- Carries oil between a valve on a jack's cylinder and the manifold on its side wall, to draw the plunger down.
- Datum: x right, y back, z up, from the floor under the cylinder's axis.
- Ends: twin-ferrule fittings for 6 mm tube. The tube bottoms at (0, 111, 50), entering from +y, and at (168, 177, 376), entering from −x. Each nut covers 15 mm of it.
- Oil: 0.9 L/min, up to 750 bar.
- In the way: a plate at y = 126 to 138 that rises from its lowest place, where it has a slot x = ±30 open below z = 70; a fixed wall at y = 153 to 168, open for x = ±92 below z = 222.
- Other tubes cross behind, from y = 182.
- Rain and grit. 200 a year.

The tube has to leave through two openings low down and climb behind the wall. It runs straight back at z = 50, through the moving plate's slot, to y = 177. That is already the upper port's plane, so one bend turns it upward and a second turns it to the port. Any other place for the climb adds a bend.

Behind the wall it has 6 mm in front of it and 2 mm to the tubes that cross behind.

The fittings fix 6 mm outside. A 1.5 mm wall leaves a 3 mm bore: 15,000 mm³/s through 7.07 mm² is 2.1 m/s. Hoop stress at the bore is 75 × (3² + 1.5²)/(3² − 1.5²) = 125 MPa at 750 bar, which seamless 316 carries, and it needs no paint outdoors. Both bends have a 12 mm radius, twice the tube's diameter. The cut length is about 550 mm.

The part in FreeCAD (millimetres):

```python
"""Rod side tube. The origin is its lower end, (0, 111, 50) from the brief's datum; the axes are the brief's."""

import FreeCAD as App
import Part
from FreeCAD import Vector

BASE_HALF = 178
GROUND_T = 20
BARREL_Z = GROUND_T
TUBE_D, TUBE_WALL, TUBE_R = 6, 1.5, 12
FITTING_SEAT = 10
RETURN_Z = 376
ROD_TUBE_Y = 177  # plane of the tube
HOLDING_Y = (71, 101)
HOLDING_PORT_Z = 30
MANIFOLD_SEAT = BASE_HALF - FITTING_SEAT
HOLDING_SEAT, HOLDING_TUBE_Z = HOLDING_Y[1] + FITTING_SEAT, BARREL_Z + HOLDING_PORT_Z

# the corners of the tube's centre line
points = [
    Vector(0, HOLDING_SEAT, HOLDING_TUBE_Z),
    Vector(0, ROD_TUBE_Y, HOLDING_TUBE_Z),
    Vector(0, ROD_TUBE_Y, RETURN_Z),
    Vector(MANIFOLD_SEAT, ROD_TUBE_Y, RETURN_Z),
]
corners = [p - points[0] for p in points]

# straight runs joined by square bends
edges = []
start = corners[0]
for before, corner, after in zip(corners, corners[1:], corners[2:]):
    back = (before - corner).normalize()
    ahead = (after - corner).normalize()
    centre = corner + (back + ahead) * TUBE_R
    middle = centre - (back + ahead).normalize() * TUBE_R
    bend_start, bend_end = corner + back * TUBE_R, corner + ahead * TUBE_R
    edges.append(Part.makeLine(start, bend_start))
    edges.append(Part.Arc(bend_start, middle, bend_end).toShape())
    start = bend_end
edges.append(Part.makeLine(start, corners[-1]))
way = Part.Wire(edges)


def rod(radius):
    """A solid round rod along the tube's centre line."""
    profile = Part.Wire([Part.makeCircle(radius, corners[0], corners[1] - corners[0])])
    return way.makePipeShell([profile], True, False)


result = rod(TUBE_D / 2).cut(rod(TUBE_D / 2 - TUBE_WALL))
Part.show(result)
```
